Each guide rail of our slide stage stands on one of these; with four in a stage we need 1,200 a year. Datum: middle of the rail's centreline, on the bed.

- Rail: size 20, 210 mm long and 20 mm wide, underside 20 mm above the bed. It has holes for M5 screws at x = ±30 and ±90. It must lie straight and parallel to the line through the bed's dowels.
- Bed: M6 threads at x = -60, 0 and 60. Two 5 mm dowels stand 5 mm proud at x = ±75; their pitch scatters by ±0.05 against yours.
- Guide blocks, 44 mm wide, run along the rail with their undersides 4.6 mm above the rail's underside.

In the worst case, a motor stall plus a 300 N push on the tool, a rail is pulled off its bed with about 2 kN. One person carries the stage, so keep it light. Metal chips are about.

Straightness comes from a lip, 4 mm wide and 3 high, along one side of the rail's seat; the rail is pushed against it while its screws are tightened. The blocks pass 1.6 mm above the lip. Seat, lip and dowel holes are milled in one set-up, which ties the rail to the first dowel.

The body is 6061-T6 bar, 210 x 24 mm and 20 high under the rail. Three M6 screws, at about 5 kN each, hold it against the 2 kN pull. Their heads are sunk 9 mm, so the rail covers them. Four M5 threads take the rail.

Two round holes could jam on a pitch that varies by 0.05 mm. One hole is therefore opened from below into a slot, 5.03 x 6 mm and 7 deep, which leaves about 0.49 mm of room each way along the riser. The slot is cut in a second set-up and its flanks guide the second dowel, so they must lie within ±0.02 mm of their place from the lip and the round hole. The slot's width must also keep to 5.03 ±0.01 mm: with both flanks 0.02 mm inward it would be 4.99 mm, too narrow for the dowel. With the dowels' play, that keeps the lip parallel to the dowel line within 0.04 mm over 150 mm.

The part in build123d (millimetres):

```python
"""Riser."""

from build123d import *

def row(pitch, count, y=0):
    """Evenly spaced places along x, centred on x = 0."""
    return [((k - (count - 1) / 2) * pitch, y) for k in range(count)]


EDGE = 0.5  # chamfer round both faces of a plate, and along the lip
CORNER = 1  # radius of a plate's corners
LEAD_IN = 0.3  # chamfer of a dowel hole
PITCH = {3: 0.5, 4: 0.7, 5: 0.8, 6: 1, 8: 1.25}  # ISO coarse threads
CLEAR = {3: 3.4, 4: 4.5, 5: 5.5, 6: 6.6, 8: 9}  # ISO 273 clearance holes
RUN_OUT = 3  # pitches of core hole under a blind thread
COUNTERBORE = {5: 10.4, 6: 10.4, 8: 15}  # one size takes M5 and M6 heads
SINK = {5: 5.5, 6: 6.5, 8: 8.5}  # usual depth of a counterbore
DOWEL_D = 5
DOWEL_DEPTH = 7
DOWEL_SLOT_L, DOWEL_SLOT_W = DOWEL_D + 1, DOWEL_D + 0.03  # for the second dowel of each pair, along the line through both
RAIL_L = 210
RAIL_W = 20
RAIL_PITCH = 60
RAIL_HOLES = row(RAIL_PITCH, 4)
RISER_H = 20
LIP_W, LIP_H = 4, 3  # on the +y side, lower than the blocks' gap
RISER_SCREWS = row(RAIL_PITCH, 3)
RISER_DOWELS = row(150, 2)
RISER_SINK = 9
HIGH = (Align.CENTER, Align.CENTER, Align.MAX)


def plate(length, width, thickness, y=0, z=0, corner=CORNER):
    with BuildPart() as blank:
        with BuildSketch(Plane.XY.offset(z)):
            with Locations((0, y)):
                RectangleRounded(length, width, corner)
        extrude(amount=thickness)
        levels = blank.edges().group_by(Axis.Z)
        chamfer(levels[0] + levels[-1], EDGE)
    return blank.part


def on(face, spots):
    return Locations(*[face.location * Pos(x, y) for x, y in spots])


def upper(z):
    return Plane.XY.offset(z)


def lower(z):
    """The underside at height z. Its y runs against the piece's."""
    return Plane((0, 0, z), x_dir=(1, 0, 0), z_dir=(0, 0, -1))


def counterbored(face, spots, size, sink=None):
    with on(face, spots):
        CounterBoreHole(CLEAR[size] / 2, COUNTERBORE[size] / 2, sink or SINK[size])


def tapped(face, spots, size, depth=None):
    with on(face, spots):
        Hole(size / 2, depth)
        if depth:
            Hole((size - PITCH[size]) / 2, depth + RUN_OUT * PITCH[size])


def reamed(face, spots, d, depth=None, lead=LEAD_IN):
    with on(face, spots):
        Hole(d / 2, depth)
        Cone(d / 2, d / 2 + lead, lead, align=HIGH, mode=Mode.SUBTRACT)


def dowel_slot(face, spot):
    """Clocks a piece about its first dowel, and leaves the distance between the two dowels free."""
    with BuildSketch(face) as slot:
        with Locations(spot):
            SlotOverall(DOWEL_SLOT_L, DOWEL_SLOT_W)
    extrude(slot.sketch, amount=-DOWEL_DEPTH, mode=Mode.SUBTRACT)
    with BuildSketch(face) as mouth:
        with Locations(spot):
            SlotOverall(DOWEL_SLOT_L + 2 * LEAD_IN, DOWEL_SLOT_W + 2 * LEAD_IN)
    extrude(mouth.sketch, amount=-LEAD_IN, taper=45, mode=Mode.SUBTRACT)


with BuildPart() as riser:
    add(plate(RAIL_L, RAIL_W + LIP_W, RISER_H + LIP_H, y=LIP_W / 2))
    with BuildSketch(Plane.YZ):
        side, top = RAIL_W / 2, RISER_H + LIP_H
        Polygon((-side, RISER_H), (side, RISER_H), (side, top - EDGE), (side + EDGE, top), (-side, top), align=None)
    extrude(amount=RAIL_L / 2, both=True, mode=Mode.SUBTRACT)  # the seat of a size 20 rail
    tapped(upper(RISER_H), RAIL_HOLES, 5)
    counterbored(upper(RISER_H), RISER_SCREWS, 6, RISER_SINK)
    reamed(lower(0), RISER_DOWELS, DOWEL_D)
    dowel_slot(lower(0), RISER_DOWELS[1])

result = riser.part
```
